We need a lid for the underside of a robot arm's round base. It closes the wiring space against dust and splashes, and comes off only when the arm is unbolted from its table.

Take the table's surface as the datum, with heights going up into the base. The base has a round recess, 118.4 mm across, whose floor is at 3.5 mm. In that floor are six M3 threads, 6 mm deep, evenly spaced on a radius of 55.3 mm. Further in, a step 1.2 mm deep holds an O-ring of 101 mm bore and 1.5 mm cord, which the lid has to press flat to the floor. Inside the ring the base is open, 100 mm across.

Nothing may touch the table. The lid carries no load but the O-ring's. We build 4,000 arms a year.

The base already holds the O-ring's step, so the lid can be a flat disc. I stamp it from 1.21 mm 5052-H32 sheet, outline and holes in one stroke, which suits 4,000 a year.

At 118 mm across it drops into the 118.4 mm recess with 0.2 mm all round. The six 3.4 mm holes lie on the 55.3 mm radius. Their inner edges are at 53.6 mm and the O-ring's outside is at 52 mm, so no screw hole opens into the sealed space. About 2 mm of sheet is left outside each hole.

Thickness is limited by the table. The lid's lower face stands 3.5 − 1.21 = 2.29 mm above it. M3 button heads are 1.65 mm high, which leaves 0.64 mm. Countersinks or a pressed rim would add work and gain nothing here.

The model, in CadQuery:

```python
"""Base lid. Closes the base from below. Z = 0 is its lower face, 2.29 mm above the table; Z points up into the base"""

import cadquery as cq

BRACKET_T = 1.21
CLEAR = {2: 2.4, 3: 3.4, 4: 4.5, 6: 6.6}
BASE_LID_R = 59
BASE_LID_SCREW_R = 55.3
BASE_LID_SCREWS = 6

result = (
    cq.Workplane("XY")
    .circle(BASE_LID_R)
    .polarArray(BASE_LID_SCREW_R, 180 / BASE_LID_SCREWS, 360, BASE_LID_SCREWS)
    .circle(CLEAR[3] / 2)
    .extrude(BRACKET_T)
)
```
